An air feed on a robot's wrist has a core that turns with the tool and an outer ring that must not. Hold the ring still.

Heights are from the front face of the wrist's reducer, radii from the tool axis. You may use two of that face's M3 screws, at radius 32 mm and 22.5° to each side of your part's middle. The ring offers one M5 thread, facing outward at radius 50 mm and height 66 mm.

Turning parts lie between: 56 mm in diameter up to height 6, 60 to 63 mm above that, and a 98 mm flange from 39 to 50. A 6 mm gauge pin, parallel to the axis at radius 30.5 mm on your middle line, must reach the reducer's face.

Allow 2 N m of seal drag, in both directions. Wet polishing dust settles here. Yearly need: 300.

Drag of 2 N m is 40 N at the ring's thread, pushing sideways. A bent strip handles that if it is wide in the direction of the push, so I use 2 mm stainless sheet, 32 mm wide, laser-cut and bent once. It needs no coating against the wet dust.

The foot lies under the heads of the two M3 screws. At 2 mm thick with 3 mm heads, it stays 1 mm below the 60 mm disc. Its inner edge is cut to a radius of 28.5 mm, which clears the turning neck by 0.5 mm, and a slot lets the gauge pin through. A 6 mm circle round the pin's place would be no wider than the pin, with a mouth of only 4.3 mm, so the pin might jam. The slot is therefore 6.2 mm wide and open to the inner edge, and runs out to a radius of 34 mm, 0.5 mm past the pin.

The upright's inner face is at 50 mm, flush with the ring's thread and 1 mm outside the 98 mm flange. It is 74 mm high, 8 mm past the screw. At its root the push gives about 40 × 64 / 341 = 7.5 MPa. The foot has more to bear: between its screws and the bend, the push twists it with 40 × 65 = 2600 N mm, which gives 3 × 2600 / (32 × 2²) = 61 MPa in shear. Beside the slot only 25.8 mm of the width is left, and it is 3 × 2600 / (25.8 × 2²) = 76 MPa. Soft stainless sheet yields at about 115 MPa in shear, so it holds.

The part in FreeCAD (millimetres):

```python
"""Torque arm. Keeps the air feed's outer ring from turning with axis 6"""

import math
import FreeCAD as App
import Part
from FreeCAD import Vector

FLANGE_FACE = 85  # from the wrist centre
CLEAR = {2.5: 2.9, 3: 3.4, 4: 4.5, 5: 5.5, 6: 6.6}  # ISO 273 medium
ZERO_PIN = 6  # the gauge pin that lies across a seam only at the joint's zero


def polar(r, angle):
    return (r * math.cos(math.radians(angle)), r * math.sin(math.radians(angle)))


REDUCER_14_RING = (70, 4, 20)  # diameter, z from, z to
REDUCER_14_RING_BOLTS = (64, 8, 3)  # circle, count, thread
TOOL_FLANGE = (60, 7, 13)  # disc, its thickness, overall; the gauge pin in its rim passes 0.5 outside the reducer's hub
TOOL_FLANGE_NECK = (56, 2)  # clears the heads of the reducer's screws
FEED_D = 98
TORQUE_ARM_T, TORQUE_ARM_W, TORQUE_ARM_Z = 2, 32, 142
FLANGE_Z = FLANGE_FACE - TOOL_FLANGE[2]

TORQUE_ARM_BASE = FLANGE_Z - REDUCER_14_RING[1]
TORQUE_ARM_AT = [polar(REDUCER_14_RING_BOLTS[0] / 2, side * 22.5) for side in (1, -1)]
TORQUE_SCREW_Z = TORQUE_ARM_Z - 8
TORQUE_ARM_SLOT = (ZERO_PIN + 0.2, 34)  # for the gauge pin, open to the inner edge: width, radius at its end

t, back, high = TORQUE_ARM_T, FEED_D / 2 + 1 + TORQUE_ARM_T, TORQUE_ARM_Z - TORQUE_ARM_BASE
wide, end = TORQUE_ARM_SLOT


def at(x, z):
    """A point of the arm's profile, on its -y side."""
    return Vector(x, -TORQUE_ARM_W / 2, z)


def bend(r):
    """The middle of the bend's arc of radius r."""
    x, z = polar(r, -45)
    return at(back - 2 * t + x, 2 * t + z)


profile = Part.Wire([
    Part.LineSegment(at(0, 0), at(back - 2 * t, 0)).toShape(),
    Part.Arc(at(back - 2 * t, 0), bend(2 * t), at(back, 2 * t)).toShape(),
    Part.LineSegment(at(back, 2 * t), at(back, high)).toShape(),
    Part.LineSegment(at(back, high), at(back - t, high)).toShape(),
    Part.LineSegment(at(back - t, high), at(back - t, 2 * t)).toShape(),
    Part.Arc(at(back - t, 2 * t), bend(t), at(back - 2 * t, t)).toShape(),
    Part.LineSegment(at(back - 2 * t, t), at(0, t)).toShape(),
    Part.LineSegment(at(0, t), at(0, 0)).toShape(),
])
arm = Part.Face(profile).extrude(Vector(0, TORQUE_ARM_W, 0))

neck = Part.makeCylinder(TOOL_FLANGE_NECK[0] / 2 + 0.5, 4 * t, Vector(0, 0, -2 * t))
arm = arm.cut(neck)

start, centre = end - wide, end - wide / 2
slot = Part.Wire([
    Part.LineSegment(Vector(start, -wide / 2, -1), Vector(centre, -wide / 2, -1)).toShape(),
    Part.Arc(Vector(centre, -wide / 2, -1), Vector(end, 0, -1), Vector(centre, wide / 2, -1)).toShape(),
    Part.LineSegment(Vector(centre, wide / 2, -1), Vector(start, wide / 2, -1)).toShape(),
    Part.LineSegment(Vector(start, wide / 2, -1), Vector(start, -wide / 2, -1)).toShape(),
])
arm = arm.cut(Part.Face(slot).extrude(Vector(0, 0, t + 2)))

for x, y in TORQUE_ARM_AT:
    arm = arm.cut(Part.makeCylinder(CLEAR[3] / 2, t + 2, Vector(x, y, -1)))
screw_at = Vector(back - t - 1, 0, TORQUE_SCREW_Z - TORQUE_ARM_BASE)
arm = arm.cut(Part.makeCylinder(CLEAR[5] / 2, t + 2, screw_at, Vector(1, 0, 0)))

result = arm.removeSplitter()
Part.show(result)
```
